This side plate holds one end of a rope drum on a portable roof winch, along with the winch's electrics. Positions are in mm from the drum's axis, x toward the roof and y up.

- Flanged bearing: two M10 bolts at (±45, 0); a 26 mm shaft passes through. The bearing's middle stands 15 mm out from the plate's outer face.
- Three spacer bars, tapped M10, at (−115, −155), (110, −155) and (135, 135).
- Inverter, 120 wide and 160 high, 1.9 kg, centred at (215, 80); M5 screws 90 × 130 apart.
- Limit switch on the shaft's end: M5 screws at (0, ±48).
- Earth stud M5 at (90, −95). It earths the steel trolley under the winch, through this plate and the two lower spacers, which are welded to the trolley.
- The plate closes the open end of a guard ring of 160 mm outer radius.

The rope pulls up to 2.1 kN, at up to 22.5 mm to either side of midway between this plate and the other support. From midway it is 71 mm to the bearing's middle, and 78.5 mm to the middle of the shaft's seat in the gearbox at the other end. The winch is carried by hand and used in rain. Yearly need: 50.

With the rope at this end of the drum, about 2.1 × (78.5 + 22.5) / (78.5 + 71) = 1.42 kN comes in at the bearing and leaves through the spacers. It acts along the plate, but 15 + 3 = 18 mm out from the middle of its thickness, and so bends it with 1,420 × 18 = 25,600 N mm. If a strip only 60 mm wide took all of that, it would see 25,600 / (60 × 6² / 6) = 71 MPa; 6061-T6 yields at about 240 MPa, so a flat sheet is enough. On 6 mm of 6061 the two bearing bolts press with 1,420 / (2 × 10 × 6) = 11.8 MPa. The plate weighs about 2 kg; the same one in steel would weigh 6 kg, and people carry this winch.

The eight-sided outline stays at least 168 mm from the axis, so it covers the guard ring. It runs down to the two lower spacers, and an arm out to x = 275 backs the whole inverter. Corners are rounded to 13 mm.

The centre hole is 36 mm, which leaves 5 mm round the shaft. Laser cutting gives the outline and the 11 mm holes. The 5.5 mm holes are smaller than the plate is thick, so they are drilled. Powder coat finishes it, with bare metal left at the earth stud and where the spacers seat. The spacers' ends stay bare too, because coat in these joints could cut the trolley off from its earth. The joints are painted round once they are bolted up, against the rain.

CAD program (FreeCAD, mm):

```python
"""Bearing support."""

import math
import FreeCAD as App
import Part
from FreeCAD import Vector

PLATE_SLOT = 36
WELD_LAND = 5
CLEAR = {3: 3.4, 4: 4.5, 5: 5.5, 6: 6.6, 8: 9, 10: 11, 12: 14.5}  # ISO 273 clearance holes
SUPPORT_T = 6
SUPPORT_EDGE = 18
SUPPORT_R = 168
SPREADERS = ((-115, -155), (110, -155), (135, 135))  # round the drum's axis
INVERTER, INVERTER_AT, INVERTER_SCREWS = (120, 160, 100), (215, 80), (90, 130)
TURNS_SCREWS = 96
EARTH_AT = (90, -95)  # the trolley's earth stud, on bare metal
UNIT_E = 90  # bolt spacing


def support(back, middle, holes):
    """Side plate of the winch, drawn round the drum's axis."""
    (front, low), (rear, _), _ = SPREADERS
    edge, r, flat = SUPPORT_EDGE, SUPPORT_R, SUPPORT_R * math.tan(math.pi / 8)
    outline = [(front - edge, low - edge), (rear + edge, low - edge), (r, -flat), *back, (-flat, r), (-r, flat), (-r, -flat)]
    wire = Part.makePolygon([Vector(x, y, 0) for x, y in outline + outline[:1]])
    plate = Part.Face(wire).extrude(Vector(0, 0, SUPPORT_T))
    corners = [e for e in plate.Edges if e.BoundBox.ZLength > SUPPORT_T / 2]
    plate = plate.makeFillet(edge - WELD_LAND, corners)
    cutters = [Part.makeCylinder(middle / 2, SUPPORT_T + 2, Vector(0, 0, -1))]
    for d, places in [(CLEAR[10], SPREADERS)] + holes:
        for x, y in places:
            cutters.append(Part.makeCylinder(d / 2, SUPPORT_T + 2, Vector(x, y, -1)))
    return plate.cut(cutters)


INVERTER_BOLTS = [(INVERTER_AT[0] + i * INVERTER_SCREWS[0] / 2, INVERTER_AT[1] + j * INVERTER_SCREWS[1] / 2) for i in (-1, 1) for j in (-1, 1)]
TURNS_BOLTS = [(0, s * TURNS_SCREWS / 2) for s in (-1, 1)]

end, low = INVERTER_AT[0] + INVERTER[0] / 2, INVERTER_AT[1] - INVERTER[1] / 2

result = support([(end, low), (end, SUPPORT_R)], PLATE_SLOT,
                 [(CLEAR[10], [(-UNIT_E / 2, 0), (UNIT_E / 2, 0)]), (CLEAR[5], [*INVERTER_BOLTS, *TURNS_BOLTS, EARTH_AT])])
Part.show(result)
```
